This lead brings up to 89 A from a cable to heating wire at 1,250 °C. The cable joint must stay below 200 °C. Heights are from the bore axis; y runs along the bore from the mid-plane of the lead's outer end.

- Wire: FeCrAl, 7.5 mm, coiled about the bore axis and running crosswise at y = −8, height 98.5 mm. The joint is welded.
- Insulation: a slit 3.5 mm wide rises from the wire at 30° towards +y. It opens into a pocket 24 mm wide, from y = −2 to 32.
- Fibre packing: top at 133.2 mm, 23 mm wide, from y = −1.5 to 24.5.
- Ceramic guide: slot 20.6 × 3.6 mm, from 143 to 154 mm. The lead is cemented into it.
- Cable: 50 mm² lug on an M8 bolt, facing along y, with nothing above 190 mm.
- The cable pulls or pushes with 100 N in any direction, and the weld must not carry it.
- No copper or zinc. 1,200 a year.

A straight lead would put only 68 mm between weld and lug. Bent back on itself, the strip is about 115 mm long there and conducts correspondingly less heat: about 12 W instead of 20 W. But the longer strip also heats itself more, with about 20 W at 89 A, half of which flows to the lug. In all the lug receives about 22 W instead of 26 W. Whether the cable and the air round it then keep the joint below 200 °C needs a test.

It is laser-cut from 3 mm strip of the wire's own alloy and bent twice with 4 mm inside radii. The outer end is 20 mm wide, 60 mm² against the wire's 44 mm², so it heats less per length.

Below 143 mm the strip widens to 23 mm. These shoulders catch under the ceramic guide when the cable pulls. The flat run between the bends lies on the packing to take a push, which needs a test. Sideways, the cement fills the slot's play of 0.3 mm on each side, so that the tab can't rock and load the weld. The lug hole is 16.5 mm above the guide: 100 × 16.5 / 30 gives 55 MPa.

A ground groove 0.4 mm deep seats the lead on the wire. The wire curves away by about 0.6 mm at the lead's edges, and the weld has to fill that. The 8.4 mm hole suits the M8 bolt.

The model, in OpenSCAD:

```openscad
// Terminal. A bent-back lead: 115 of strip lie between the weld on the wire and the lug.
// Its shoulders bear under the ceramic guide and its run lies on the packing, to keep pull and push off the weld.

$fn = 96;
eps = 0.01;

SHELL_R = 150;
WIRE = 7.5;
COIL_R = 98.5;
TAB_W = 20;
TAB_T = 3;
TAB_HEIGHT = 33;
TAB_CORNER = 1.5;
TAB_BEND = 4;
TAB_INSET = 8;
LEAD_W = 23;
LEAD_SLOPE = 30;
RUN_Z = 136.2;
SHOULDER_Z = 143;  // under the ceramic guide
LEAD_LAP = 2;
LEAD_SEAT = 0.4;  // a ground groove seats the lead's end on the wire for welding
LUG_HOLE = 8.4;  // for a DIN 46235 lug of 50 mm2 on an M8 bolt, ISO 273 fine; the cable cools the tab
LUG_HEIGHT = 20.5;  // above SHELL_R
SLANT_OFFSET = WIRE / 2 - LEAD_SEAT;
KNEE_R = TAB_BEND + TAB_T;
KNEE_Z = RUN_Z - KNEE_R;
KNEE_Y = (KNEE_Z - COIL_R) / tan(LEAD_SLOPE) - (KNEE_R + SLANT_OFFSET) / sin(LEAD_SLOPE) - TAB_INSET;

function polar(radius, angle) = radius * [sin(angle), cos(angle)];

function arc(centre, radius, from, to, steps = $fn / 2) =
    [for (i = [0:steps]) centre + polar(radius, from + (to - from) * i / steps)];

wire = [-TAB_INSET, COIL_R];
heel = [TAB_BEND + TAB_T / 2, RUN_Z + TAB_BEND];
knee = [KNEE_Y, KNEE_Z];
tab_top = SHELL_R + TAB_HEIGHT;

function lead_end(offset) =
    wire + polar(offset, -LEAD_SLOPE) + polar(LEAD_LAP, -90 - LEAD_SLOPE);

// Side view of the bent strip, y to the right and z up; the front view trims its top
module strip() {
    difference() {
        polygon(concat(
            [[TAB_T / 2, tab_top + eps]],
            arc(heel, TAB_BEND, -90, -180),
            arc(knee, KNEE_R, 0, 180 - LEAD_SLOPE),
            [lead_end(SLANT_OFFSET), lead_end(SLANT_OFFSET + TAB_T)],
            arc(knee, TAB_BEND, 180 - LEAD_SLOPE, 0),
            arc(heel, KNEE_R, -180, -90),
            [[-TAB_T / 2, tab_top + eps]]
        ));
        translate(wire)
            circle(r = WIRE / 2);
    }
}

// Front view: the tab with its rounded corners and lug hole, above the shoulders of the lead
module front() {
    difference() {
        union() {
            translate([-LEAD_W / 2 - eps, COIL_R])
                square([LEAD_W + 2 * eps, SHOULDER_Z - COIL_R]);
            offset(r = TAB_CORNER)
                offset(delta = -TAB_CORNER)
                    translate([-TAB_W / 2, COIL_R])
                        square([TAB_W, tab_top - COIL_R]);
        }
        translate([0, SHELL_R + LUG_HEIGHT])
            circle(r = LUG_HOLE / 2);
    }
}

intersection() {
    rotate([90, 0, 90])
        linear_extrude(height = LEAD_W, center = true)
            strip();
    rotate([90, 0, 0])
        linear_extrude(height = 2 * (KNEE_Y + KNEE_R + eps), center = true)
            front();
}
```
